Between the tank and the battery of a spraying drone, a beam joins the two side rails and holds up the front shoulder of the 10.8 kg battery, about 190 N when the aircraft climbs at full thrust with an empty tank. The rails' webs stand 378 mm apart, with 54 mm clear between their flanges. One M6 screw comes through each web 19 mm above the beam's middle and one 19 mm below. The tank's back is 9 mm ahead of the screws' line and the battery's front 10 mm behind it. A wiring harness in a 16 mm bush must pass fore and aft at mid-height, 180 mm to each side of the centre. Expect spray and washing, and a yearly need of 2,000.

The load is small: 190 N at mid-span gives 190 × 378 / 4 = 18 N m. Room and threads decide the shape. Of the 19 mm between tank and battery I use 12, which leaves 3 mm in front and 4 mm behind.

An I-section fits this better than a box. Its two heads are 12 mm wide and 13 mm high, enough metal round an M6 thread, tapped 17 mm deep into each end. Between them a 3 mm web is all that is needed, and the harness holes go through it with one drill stroke. They end 1 mm short of the beam's end, which is acceptable because the web carries little there.

The height of 53.6 mm slides between the rail's flanges. It is extruded in 6063, sawn, drilled and anodised.

The model, in build123d:

```python
"""Middle cross member."""

import math
from collections import namedtuple
from build123d import *

RAIL_X = 192
RAIL_T = 3
WEB_X = RAIL_X - RAIL_T
BEAM_H = 53.6
PORT_Z = 19
MID_BEAM_W = 12
MID_BEAM_WEB = 3
LOOM_X = 180
LOOM_D = 16
PITCH = {2.5: 0.45, 3: 0.5, 4: 0.7, 5: 0.8, 6: 1.0, 8: 1.25}
SIDES = (1, -1)
Bore = namedtuple("Bore", "at along d depth tap ream blind lead", defaults=(False, False, False, 0))  # tap: True, or a fine pitch; lead: its chamfer


def tan(a):
    return math.tan(math.radians(a))


def facing(point, axis):
    return Plane(origin=point, z_dir=axis).location


def outline(points, radius=0):
    """A polygon; a third number on a point rounds that corner."""
    clockwise = sum(a[0] * b[1] - a[1] * b[0] for a, b in zip(points, [*points[1:], points[0]])) < 0
    with BuildSketch() as sketch:
        Polygon(*[p[:2] for p in (points[::-1] if clockwise else points)], align=None)
        for p in points:
            if r := (p[2] if len(p) > 2 else radius):
                fillet(sketch.vertices().sort_by_distance((p[0], p[1], 0))[0], r)
    return sketch.sketch


def mirrored(half):
    """The corners of an outline that is symmetric about its second axis."""
    return half + [(-p[0], *p[1:]) for p in reversed(half) if p[0]]


def turn(profile, mode=Mode.ADD, at=Location()):
    """Revolves (radius, height) corners about z."""
    with BuildPart() as body:
        revolve(Plane.XZ * outline(profile), Axis.Z)
    add(at * body.part, mode=mode)


def pitch_of(hole):
    return PITCH[hole.d] if hole.tap is True else hole.tap


def drill_depth(hole):
    """A blind tapped hole is drilled three pitches deeper than its thread."""
    return hole.depth + 3 * pitch_of(hole) * hole.blind


def drill(holes):
    cuts = []
    for hole in holes:
        r, core, depth = hole.d / 2, (hole.d - pitch_of(hole)) / 2, drill_depth(hole)
        mouth = [(r + hole.lead, 0), (r, hole.lead)] if hole.lead else [(r, 0)]
        end = [(core, hole.depth), (core, depth), (0, depth + core / tan(59))] if hole.blind else [(0, hole.depth)]
        with BuildPart() as cut:
            turn([(0, 0), *mouth, (r, hole.depth), *end], at=facing(hole.at, hole.along))
        cuts.append(cut.part)
    if cuts:
        add(cuts, mode=Mode.SUBTRACT)


def port_holes(across):
    return [Bore((s * WEB_X, y, t * PORT_Z), (-s, 0, 0), 6, 17, tap=True, blind=True) for s in SIDES for y in across for t in SIDES]


def i_section(width, web):
    y, z = width / 2, BEAM_H / 2
    quarter = [(y, z), (y, z - 13), (web / 2, z - 17)]
    return outline(mirrored(quarter + [(a, -b) for a, b in reversed(quarter)]), 1)


MID_BEAM_HOLES = port_holes((0,)) + [Bore((s * LOOM_X, -MID_BEAM_WEB / 2, 0), (0, 1, 0), LOOM_D, MID_BEAM_WEB) for s in SIDES]

with BuildPart() as beam:
    extrude(Plane.YZ * i_section(MID_BEAM_W, MID_BEAM_WEB), WEB_X, both=True)
    drill(MID_BEAM_HOLES)

result = beam.part
```
